- Draws toy wagons behind a small locomotive. Datum: the pivot's vertical axis, at the underside of the bar that it hangs from.
- Pivot: a screw with a 3.96 mm journal, 1.3 mm long, above a 5.5 mm head.
- The hook passes through a slot in the rear beam, from 20 to 23.5 mm behind the pivot. The slot is 19 mm wide, and reaches from 2.5 mm below the datum to 4.5 mm above it.
- It must swing at least 12° to each side for curves.
- It takes a chain link, 3 mm clear inside, dropped on from above. The link must not climb off under pull.
- The buffer faces are 34.5 mm behind the pivot; the hook must stay inside them.
- Pull: 10 N to the rear.
- Damp from steam; handled often.
- 300 a year.

A flat strip with its end bent up needs no tooling beyond a laser, a tumbler and a bend. It is 1 mm stainless 304, which doesn't rust and has no paint for the chain to wear off. On the 1.3 mm journal it keeps 0.3 mm of play and swings freely.

The strip is 7 mm wide, which leaves 1.4 mm of metal on each side of the 4.2 mm eye. In the 19 mm slot it swings 13.8° each way.

It runs straight for 28.5 mm, so the crook lies about 4.4 mm clear of the beam, room enough to drop a link in. The outermost point is 30.5 mm from the pivot, inside the buffers.

Near its end it narrows to 2.5 mm for the link and turns up by 110°, so the tip leans 20° back over the link and keeps it down. With the link at the very tip, 10 N × 6.2 mm on the 0.40 mm³ section that the broken edges leave gives 155 MPa, under the 205 or so at which 304 yields.

A plain strip would have square corners at the tip and sharp laser-cut edges, just where fingers drop the link on. So the tip's two corners are rounded to 1 mm in the flat blank, which leaves 0.5 mm of its end straight, and the cut strip is tumbled before it is bent, until its edges are broken by about 0.2 mm.

CAD program (CadQuery, mm):

```python
"""Coupling hook. The origin is on the pivot's axis, at the strip's underside, 1 to 1.3 mm below the bar; x points to the rear."""

import math

import cadquery as cq

SHEET = 1
BEND_R = 1
JOURNAL_HOLE = 4.2
HOOK_L = 28.5
HOOK_W = 7
HOOK_TAPER = (25.5, 27)
HOOK_TIP_L, HOOK_TIP_W, HOOK_ANGLE = 4.5, 2.5, 110  # the tip takes a chain link and leans back over it
HOOK_TIP_R = 1  # spares the fingers; tumbling breaks all other edges by about 0.2, not drawn
FAR = 150


def hook_outline(length):
    return (
        cq.Workplane("XY")
        .moveTo(0, HOOK_W / 2)
        .threePointArc((-HOOK_W / 2, 0), (0, -HOOK_W / 2))
        .lineTo(HOOK_TAPER[0], -HOOK_W / 2)
        .lineTo(HOOK_TAPER[1], -HOOK_TIP_W / 2)
        .lineTo(length, -HOOK_TIP_W / 2)
        .lineTo(length, HOOK_TIP_W / 2)
        .lineTo(HOOK_TAPER[1], HOOK_TIP_W / 2)
        .lineTo(HOOK_TAPER[0], HOOK_W / 2)
        .close()
        .moveTo(0, 0)
        .circle(JOURNAL_HOLE / 2)
    )


def bend_point(radius, angle):
    a = math.radians(angle)
    return (HOOK_L + radius * math.sin(a), SHEET + BEND_R - radius * math.cos(a))


strip = (
    cq.Workplane("XZ")
    .moveTo(-HOOK_W, 0)
    .lineTo(HOOK_L, 0)
    .threePointArc(bend_point(BEND_R + SHEET, HOOK_ANGLE / 2), bend_point(BEND_R + SHEET, HOOK_ANGLE))
    .polarLine(HOOK_TIP_L, HOOK_ANGLE)
    .polarLine(SHEET, HOOK_ANGLE + 90)
    .lineTo(*bend_point(BEND_R, HOOK_ANGLE))
    .threePointArc(bend_point(BEND_R, HOOK_ANGLE / 2), (HOOK_L, SHEET))
    .lineTo(-HOOK_W, SHEET)
    .close()
    .extrude(HOOK_W, both=True)
)

hook = strip.intersect(hook_outline(FAR).extrude(FAR, both=True))
result = hook.faces(">Z").edges("#Y").fillet(HOOK_TIP_R)  # the two corners of the tip's end
```
